The rotor core of a ten-pole motor is two stacks of thin steel, each 42 mm long, end to end on the shaft. I need the layer they are built from: 83 per stack, 166 per motor, about 2 million a year. The 84th layer of each stack, where the two stacks meet, is a separate part: the same outline, with openings that take the locking dimples of the layer next to it.

Take the shaft's keyway as zero degrees. The shaft is 44 mm across there, with a keyway 6 mm wide and 2.5 mm deep. Ten magnets are glued round each stack on a radius of 43 mm, each spanning 34 degrees, and they need locating. To smooth the torque, the second stack's magnets must sit 3 degrees from the first's, yet I want only one layer shape. Each pole brings 1.55 mWb, half of it passing each way round the core. Peak torque is 57.3 N m and top speed 3,000 rpm. Each stack must hold together before it goes on the shaft.

One shape serves both stacks if its pole positions stand 1.5 degrees off the key: turn the second stack over and the rows are 3 degrees apart.

The layer is 0.5 mm M400-50A from a progressive die. Five half-sheared dimples on a 73 mm circle lock each layer to the one before. Ten nibs on the rim, 1.2 mm wide and 0.8 mm high, stand in the 1.5 mm gaps between magnets and locate them.

The bore is 44.04 mm and slides onto the shaft. A tab 5.9 mm wide enters the keyway. Retaining compound fills the 0.04 mm of play at the bore and the 0.1 mm at the tab, so the core can't rock when the torque reverses. Ten 8 mm holes take out weight and inertia. Outside them 8.5 mm of steel remains for the flux: 0.77 mWb / (8.5 x 84 mm²) = 1.1 T, well below saturation.

The model, in FreeCAD:

```python
"""Rotor lamination."""

import math
import FreeCAD as App
import Part
from FreeCAD import Vector

CORE_SEAT_D = 44
CORE_KEY_W, CORE_KEY_DEPTH = 6, 2.5
LAMINATION = 0.5
DIMPLE_D = 2.5
DIMPLE_H = 0.3
DIMPLE_FIT = 0.02
POLES, CORE_D, CORE_PLAY, STAGGER = 10, 86, 0.04, 3
NIB_W, NIB_H, CORE_HOLE_D, CORE_HOLE_CIRCLE, CORE_DIMPLE_CIRCLE = 1.2, 0.8, 8, 61, 73


def polar(radius, angle):
    return radius * math.cos(math.radians(angle)), radius * math.sin(math.radians(angle))


def spots(places, diameter, z, height):
    """Discs standing at height z."""
    return [Part.makeCylinder(diameter / 2, height, Vector(x, y, z)) for x, y in places]


CORE_DIMPLES = [polar(CORE_DIMPLE_CIRCLE / 2, 72 * k) for k in range(5)]


def rotor_sheet():
    """The poles stand half the stagger off the key tab, so the second of the core's two packs is simply turned over."""
    lamination = Part.makeCylinder(CORE_D / 2, LAMINATION)
    nib = Part.makeBox(2 * NIB_H, NIB_W, LAMINATION, Vector(CORE_D / 2 - NIB_H, -NIB_W / 2, 0))
    nibs = [
        nib.rotated(Vector(0, 0, 0), Vector(0, 0, 1), STAGGER / 2 + (k + 0.5) * 360 / POLES)
        for k in range(POLES)
    ]
    hole_places = [polar(CORE_HOLE_CIRCLE / 2, (k + 0.5) * 360 / POLES) for k in range(POLES)]
    holes = spots(hole_places, CORE_HOLE_D, 0, LAMINATION)
    seat = Part.makeCylinder((CORE_SEAT_D + CORE_PLAY) / 2, LAMINATION)
    key_w = CORE_KEY_W - 0.1
    key = Part.makeBox(
        CORE_KEY_DEPTH, key_w, LAMINATION,
        Vector(CORE_SEAT_D / 2 - CORE_KEY_DEPTH + 0.3, -key_w / 2, 0),
    )
    return lamination.multiFuse(nibs).cut(holes + [seat]).fuse(key).removeSplitter()


sheet = rotor_sheet()
places = CORE_DIMPLES

layer = sheet.multiFuse(spots(places, DIMPLE_D + DIMPLE_FIT, LAMINATION, DIMPLE_H))
layer = layer.cut(spots(places, DIMPLE_D, 0, DIMPLE_H))

result = layer.removeSplitter()
Part.show(result)
```
